The floor plate of a six-legged motion platform carries six bearing blocks in pairs at 90°, 210° and 330°; measured from the centre of its underside, each block's eye must lie 233.5 mm out along the pair's direction, 49 mm to either side and 71.7 mm up, with its swivel axis rising outward at 30°. A block's foot is 60 mm wide, lies 21 mm below that axis and reaches from 25 to 65 mm behind the eye, with M5 screws 30 and 60 mm behind it and 4 mm dowels at 45 mm, all 24 mm to either side; the plate also takes twelve M8 floor bolts at 62.5 mm pitch round a square turned by 30°, three carrying handles (two M6 screws 105 mm apart, 230 mm out at 30°, 150° and 270°) and an M4 earth screw. Each leg pushes or pulls with up to 1,800 N, the plate may weigh 15 kg, and 30 are needed a year for indoor use.

The six seats must hold their angles and places to each other, so I cut them from one piece instead of screwing wedges on. A 500 × 20 mm disc alone weighs 30.8 kg in steel and 10.6 kg in aluminium, so 6061 it is: a plasma-cut disc, milled on both sides, with each slope milled and drilled on an angle plate.

The slopes start 186 mm out and are 45 mm long, which holds the 40 mm foot with 2 to 3 mm to spare. They rise from a 20 mm floor to 42.5 mm. Between them the floor runs out to the rim, and there the handles stand. Their screws come from below, with heads sunk 8 mm so that the plate lies flat.

The M5 threads are 9.5 mm deep and the dowels are pressed in 6 mm. The earth point's spot face and thread are cut after anodising, so that they conduct. There is a 60 mm opening in the middle.

CAD program (FreeCAD, mm):

```python
"""Base."""

import math

import FreeCAD as App
import Part
from FreeCAD import Vector

EDGE = 0.3
PITCH = {3: 0.5, 4: 0.7, 5: 0.8, 6: 1, 8: 1.25}
CLEAR = {3: 3.4, 4: 4.5, 5: 5.5, 6: 6.6, 8: 9}
DRILL_POINT = 140
SLOPE = 30
SEAT_LENGTH = 45  # up the slope
EYE_ALONG = 67  # from the slope's foot to the eye
SEAT_RISE = SEAT_LENGTH * math.sin(math.radians(SLOPE))
SEAT_THREAD = 9.5  # depth
DOWEL_D = 4
DOWEL_DEPTH = 7
DOWEL_PRESS = 0.02  # its seat is reamed so much under
BASE_D, BASE_T = 500, 20
BASE_EDGE = 1
BASE_PAIRS = (90, 210, 330)
BASE_FOOT = 186  # from the centre to the foot of each slope
BASE_SPREAD = 49  # half the distance within a pair
OPENING_D = 60
RELIEF_D, RELIEF_DEPTH = 90, 5  # under the opening
ANCHOR_PITCH, ANCHOR_TURN = 62.5, 30  # twelve holes for M8, round a square of 4 by 4
HANDLE_ANGLES = (30, 150, 270)
HANDLE_AT = 230
HANDLE_SPAN = 105
HANDLE_SINK_D = 11
HANDLE_SINK = 8
BLOCK_FRONT = -25
BLOCK_L = 40
BLOCK_SCREW_X, BLOCK_SCREW_Y = (-30, -60), 24
DOWEL_X = BLOCK_FRONT - BLOCK_L / 2
BASE_EARTH_AT, BASE_EARTH_HEADING = (150, 85), -45
EARTH_SPOT_D = 10
EARTH_THREAD = 8.5
EARTH_WASHER = (4.3, 8, 0.5)

X, Y, Z = Vector(1, 0, 0), Vector(0, 1, 0), Vector(0, 0, 1)


def contour(section):
    """The corners (r, z) of a half section that is given as (diameter, z) or (diameter, z, chamfer)."""
    points = [(c[0] / 2, c[1]) for c in section]
    result = []
    for k, corner in enumerate(section):
        here = points[k]
        if len(corner) == 2:
            result.append(here)
            continue
        for other in (points[k - 1], points[(k + 1) % len(points)]):
            share = corner[2] / math.dist(here, other)
            result.append(tuple(a + (b - a) * share for a, b in zip(here, other)))
    return result


def revolved(section):
    """The solid of a half section that is revolved about z."""
    points = [Vector(r, 0, z) for r, z in contour(section)]
    face = Part.Face(Part.makePolygon(points + points[:1]))
    return face.revolve(Vector(0, 0, 0), Z, 360)


def point_length(d):
    return d / 2 / math.tan(math.radians(DRILL_POINT / 2))


def drilled_depth(size, depth):
    return depth + 2 * PITCH[size]


def bore_out(places, *steps):
    """Cutters for a hole along -z at each of the places; steps are (diameter, depth) from the mouth inward."""
    section = [(0, 0)] + [(d, -depth) for d, depth in steps]
    if steps[-1][0]:
        section.append((0, -steps[-1][1]))
    cutter = revolved(section)
    return [cutter.transformed(place.toMatrix()) for place in places]


def plain_hole(places, d, depth, mouth=0):
    return bore_out(places, *([(d + 2 * mouth, 0)] if mouth else []), (d, mouth), (d, depth))


def tapped_hole(places, size, depth, mouth=EDGE):
    core, floor = size - PITCH[size], drilled_depth(size, depth)
    return bore_out(places, *([(size + 2 * mouth, 0)] if mouth else []), (size, mouth), (size, depth), (core, depth), (core, floor), (0, floor + point_length(core)))


def dowel_hole(places, d=DOWEL_D, depth=DOWEL_DEPTH):
    seat, pilot, floor = d - DOWEL_PRESS, d - 0.2, depth + 1
    return bore_out(places, (seat + 2 * EDGE, 0), (seat, EDGE), (seat, depth), (pilot, depth), (pilot, floor), (0, floor + point_length(pilot)))


def earth_point(place):
    spot_floor = place * shift(0, 0, -EARTH_WASHER[2])
    return plain_hole([place], EARTH_SPOT_D, EARTH_WASHER[2]) + tapped_hole([spot_floor], 4, EARTH_THREAD, 0)


def counterbored_hole(places, size, depth, sink, sink_depth):
    return bore_out(places, (sink, 0), (sink, sink_depth), (CLEAR[size], sink_depth), (CLEAR[size], depth))


def shift(x, y, z=0):
    return App.Placement(Vector(x, y, z), App.Rotation())


def turn(axis, angle):
    return App.Placement(Vector(0, 0, 0), App.Rotation(axis, angle))


def on_top(points, z):
    return [shift(p.x, p.y, z) for p in points]


def beneath(points, z):
    return [shift(p.x, p.y, z) * turn(X, 180) for p in points]


ANCHORS = [turn(Z, ANCHOR_TURN).multVec(Vector(ANCHOR_PITCH * (i - 1.5), ANCHOR_PITCH * (j - 1.5), 0)) for i in range(4) for j in range(4) if {i, j} & {0, 3}]
HANDLE_FEET = [turn(Z, a).multVec(Vector(HANDLE_AT, side * HANDLE_SPAN / 2, 0)) for a in HANDLE_ANGLES for side in (-1, 1)]
BLOCK_SCREWS = [(x, side * BLOCK_SCREW_Y) for x in BLOCK_SCREW_X for side in (-1, 1)]
DOWELS = [(DOWEL_X, side * BLOCK_SCREW_Y) for side in (-1, 1)]
BASE_EARTH = shift(*BASE_EARTH_AT, BASE_T) * turn(Z, BASE_EARTH_HEADING)
BASE_SLOPES = [turn(Z, a) * shift(BASE_FOOT, 0, BASE_T) * turn(Y, -SLOPE) for a in BASE_PAIRS]


def seat_places(points, spread):
    """A block's holes on its slope, for both blocks of a pair."""
    return [(EYE_ALONG + x, side * spread + y) for side in (-1, 1) for x, y in points]


top = BASE_T + SEAT_RISE
base = revolved([(OPENING_D, RELIEF_DEPTH), (RELIEF_D, RELIEF_DEPTH), (RELIEF_D, 0), (BASE_D, 0, BASE_EDGE), (BASE_D, top, BASE_EDGE), (OPENING_D, top)])

# the floor between the three wedges
corners = [turn(Z, a + 60).multVec(Vector(2 * BASE_FOOT, 0, BASE_T)) for a in BASE_PAIRS]
floor = Part.Face(Part.makePolygon(corners + corners[:1]))
base = base.cut(floor.extrude(Vector(0, 0, SEAT_RISE)))

for slope in BASE_SLOPES:
    block = Part.makeBox(2 * SEAT_LENGTH, BASE_D, SEAT_LENGTH, Vector(0, -BASE_D / 2, 0))
    base = base.cut(block.transformed(slope.toMatrix()))
base = base.removeSplitter()

holes = tapped_hole([slope * shift(*p) for slope in BASE_SLOPES for p in seat_places(BLOCK_SCREWS, BASE_SPREAD)], 5, SEAT_THREAD)
holes += dowel_hole([slope * shift(*p) for slope in BASE_SLOPES for p in seat_places(DOWELS, BASE_SPREAD)])
holes += plain_hole(on_top(ANCHORS, BASE_T), CLEAR[8], BASE_T, EDGE)
holes += counterbored_hole(beneath(HANDLE_FEET, 0), 6, BASE_T, HANDLE_SINK_D, HANDLE_SINK)
holes += earth_point(BASE_EARTH)

result = base.cut(holes).removeSplitter()
Part.show(result)
```
